This is the long middle of an arm link; a machine has eight, so 320 a year. Solid end pieces, 120 mm wide in the plane of swing and 100 mm thick, carry the pins, whose centres are 940 mm apart. Their flat inner ends are 80 mm from the pin centres, and this part joins them.

A thin doubler plate will lap each joint on the link's outer face, which is 120 mm wide, with a 9 mm hole on the link's centre line, 150 mm from the pin. Cross braces to the neighbouring link are joined to the inner face.

Each link pulls or pushes with up to 90 kN. The pair driven by the reach cylinder also sees up to 14 kN·m of bending per link, in the plane of swing. The ends will be closed by welding. It lives outdoors, in mud.

Pull, push and bending in one plane, with flat faces for braces: a rectangular box tube does all of that straight from stock. I take 120 × 100 × 8 mm in S355, matching the end pieces so that the weld runs round flush, and saw it to 780 mm.

The section is about 3,000 mm², so 90 kN gives 30 MPa. With the 120 mm side in the plane of swing the modulus is near 100,000 mm³, and 14 kN·m adds 140 MPa. Together that is 170 MPa, less than half of the yield.

The only machining is a 9 mm hole through both side walls near each end, 70 mm in, where the doublers have theirs. It vents the closed tube while it is welded. The holes lie on the centre line, where this bending puts no stress. Left open, though, they let in rain and mud, and with the link upright about 65 mm of water stays below the lower one, to rust the tube or split it in frost. So once the link is welded and has cooled, each hole that is still open is filled with weld and ground flush, before the link is painted. Nothing may stand proud there, as the elbow's plates pass only 1 mm from the doublers. The model shows the tube as it goes to the welder, with its holes open.

The model, in build123d:

```python
"""Link tube, standing on its sawn end: z = 0 lies 80 mm from the pin's centre."""

from build123d import *

LINK = 940
LINK_W = 120
LINK_T = 100
LINK_WALL = 8
EYE = 80
LINK_VENT = 150
Y = Vector(0, 1, 0)
ON_FLOOR = (Align.CENTER, Align.CENTER, Align.MIN)


def rod(d, start, way, length, mode=Mode.ADD):
    """A round bar, or with SUBTRACT a hole, from a point along a direction."""
    with Locations(Location(Plane(start, z_dir=way))):
        Cylinder(d / 2, length, align=ON_FLOOR, mode=mode)


def box_section(w, h, wall):
    with BuildSketch() as section:
        RectangleRounded(w, h, 2 * wall)
        RectangleRounded(w - 2 * wall, h - 2 * wall, wall, mode=Mode.SUBTRACT)
    return section.sketch


with BuildPart() as tube:
    extrude(box_section(LINK_W, LINK_T, LINK_WALL), LINK - 2 * EYE)
    for z in (LINK_VENT, LINK - LINK_VENT):  # vents, filled with weld and ground flush once the link is welded
        rod(9, (0, -LINK_T, z - EYE), Y, 2 * LINK_T, Mode.SUBTRACT)

result = tube.part
```
